- Grip surface on the palm side of a prosthetic finger's middle segment.
- Datum: middle joint axis, X to the tip, Y to the back of the finger. The end joint is at X 22.5.
- Carried by a nylon shell whose skirts end at Y −3.8. The metal link inside has its underside at Y −3.6 up to X 6, rising to −3.4 at X 15.
- The segment behind swings through 65° under the pad, starting 17° below the X axis. Measured along itself, it is 8.2 mm wide 11 mm behind the middle joint and 5 mm wide from 5.7 mm behind it forwards. Its underside lies 9.7 mm below the joint axis, and reaches X 9.1 in the pad when the finger is flexed.
- The fingertip rolls about the end joint with a 7.3 mm radius.
- Adjacent fingers are 21 mm apart.
- Grip load 98 N at mid-length, on wet or smooth objects.
- 150 a year.

Nylon slips on a wet glass, so the gripping side is silicone, moulded onto the primed shell. Bonding needs no fastener. The pad's upper edge butts against a 1.5 mm step in the shell but stands 0.3 mm proud of it, so it can peel if the bond fails there.

The pad wraps the shell's skirts with 1.8 mm at the flanks. Below them it is up to 5.1 mm thick, so it yields around an object; under the 98 N it can bear on the metal link, 0.3 mm above at mid-length. At 18.6 mm wide it leaves room to the next finger.

Nine grooves cross the palm side at 2.3 mm pitch, 0.8 mm deep and 1.2 mm wide. They lean back up the flanks and get shallower there.

A notch lets the rear segment swing through: 9.4 mm wide at the back, narrowing to 6.4 mm. The front is hollowed to a 7.85 mm radius, 0.55 mm clear of the rolling fingertip.

CAD program (CadQuery, mm):

```python
"""Long middle pad."""

import math
import cadquery as cq

MIDDLE = 22.5  # length of the middle segment
WIDTH = 20  # of the tip
MIDDLE_W = 9
MIDDLE_HALF = 3.6
FIT = 0.2
JOINT_R = 7.3
JOINT_GAP = 0.5
PAD_T = 1.8
GROOVE_W = 1.2
GROOVE_DEPTH = 0.8
RIB_PITCH = 2.3
MIDDLE_RIBS = 9


def outline(corners):
    """A polygon through (x, y) or (x, y, corner radius)."""
    points = [c[:2] for c in corners]
    sketch = cq.Sketch().polygon(points + points[:1])
    for x, y, radius in (c for c in corners if len(c) == 3):
        sketch = sketch.reset().vertices(cq.selectors.NearestToPointSelector((x, y, 0))).fillet(radius)
    return sketch.reset()


def blend(rows, x):
    """The row at x, on smooth curves through the given rows that never overshoot them."""
    rates = [[(v - u) / (b[0] - a[0]) for u, v in zip(a, b)] for a, b in zip(rows, rows[1:])]
    slopes = [rates[0], *([2 * p * q / (p + q) if p * q > 0 else 0 for p, q in zip(a, b)] for a, b in zip(rates, rates[1:])), rates[-1]]
    k = sum(row[0] <= x for row in rows[1:-1])
    h = rows[k + 1][0] - rows[k][0]
    t = (x - rows[k][0]) / h
    return [(1 + 2 * t) * (1 - t) ** 2 * a + t * (1 - t) ** 2 * h * p + t * t * (3 - 2 * t) * b + t * t * (t - 1) * h * q
            for a, b, p, q in zip(rows[k], rows[k + 1], slopes[k], slopes[k + 1])][1:]


def oval(angle, fullness):
    """A point of the unit superellipse: fullness 2 is a circle, 8 nearly a square."""
    c, s = math.cos(math.radians(angle)), math.sin(math.radians(angle))
    reach = (abs(c) ** fullness + abs(s) ** fullness) ** (-1 / fullness)
    return c * reach, s * reach


def skin(point, stations, count):
    """A solid lofted through closed sections, each of count points from point(station, angle)."""
    return cq.Solid.makeLoft([
        cq.Wire.assembleEdges([cq.Edge.makeSpline([point(station, 270 + 360 * k / count) for k in range(count)], periodic=True,
                                                  parameters=list(range(count + 1)))])
        for station in stations])


def steps(start, end, count):
    return [start + (end - start) * k / count for k in range(count + 1)]


def middle_point(x, angle, inset):
    half, end = WIDTH / 2, MIDDLE
    width, under, over = blend([(-19, half - 1.6, -7, 5), (-10, half - 0.7, -8.4, 6.8), (4, half - 0.9, -9.2, 9), (end - 7, half - 1.4, -8.2, 10),
                                (end, half - 1.8, -7, 10)], x)
    across, up = oval(angle, 2.7)
    return cq.Vector(x, (over + under) / 2 + up * ((over - under) / 2 - inset), across * (width - inset))


def middle_body(inset):
    return skin(lambda x, angle: middle_point(x, angle, inset), steps(-19, MIDDLE, 8), 20)


def groove(x, span, lean):
    """The hollow between two ribs: it crosses the palm side at x, leans back up both flanks and runs out there."""
    def section(turn):
        along, angle = x - lean * (1 - math.cos(math.radians(turn))), 270 + turn
        depth = GROOVE_DEPTH * (1 - 0.6 * (turn / span) ** 4)
        top = middle_point(along, angle, -GROOVE_DEPTH)
        lip = (middle_point(along + 0.1, angle, -GROOVE_DEPTH) - top).normalized() * GROOVE_W
        return cq.Wire.makePolygon([middle_point(along, angle, depth), top + lip, top - lip], close=True)
    return cq.Solid.makeLoft([section(turn) for turn in steps(-span, span, 8)])


def middle_side():
    """The middle segment from the side: bevelled at both ends, and hollowed for the tip to roll in."""
    end, seam = MIDDLE, MIDDLE - JOINT_R - JOINT_GAP
    return (
        outline([(-17.9, 0, 2), (-3, -9.5), (-3, -12), (end - 4, -12), (end - 4, 0), (seam, 0), (seam, 6.2, 1), (seam - 9, 12),
                 (-5, 12), (-17.9, 2.7, 1)])
        .push([(end, 0)])
        .circle(JOINT_R + JOINT_GAP + 0.05, mode="s")
        .reset()
    )


def middle_pad_side():
    return outline([(-22, -14), (MIDDLE + 4, -14), (MIDDLE + 4, -3.4), (0, 0.6, 40), (-22, 3.2)])


def middle_core():
    """The shell's skirts, which the pad wraps."""
    above = cq.Workplane("XZ", origin=(0, -MIDDLE_HALF - FIT, 0)).rect(80, 40).extrude(-30)
    return cq.Workplane(obj=middle_body(PAD_T)).intersect(above)


def middle_notch():
    """Seen from the palm: where the segment behind swings through the pad."""
    half = MIDDLE_W / 2 + FIT
    return outline([(-22, -half), (-4, -half), (9.4, -3.2, 1.5), (9.4, 3.2, 1.5), (-4, half), (-22, half)])


def middle_tread():
    grooves = [groove(MIDDLE - 6.4 - k * RIB_PITCH, 70 + 3 * k, 3.5) for k in range(MIDDLE_RIBS)]
    return cq.Workplane(obj=middle_body(0).cut(*grooves))


side = (
    cq.Workplane("XY", origin=(0, 0, -15)).placeSketch(middle_pad_side()).extrude(30)
    .intersect(cq.Workplane("XY", origin=(0, 0, -15)).placeSketch(middle_side()).extrude(30))
)
notch = cq.Workplane("XZ", origin=(0, 15, 0)).placeSketch(middle_notch()).extrude(30)

result = middle_tread().intersect(side).cut(middle_core()).cut(notch)
```
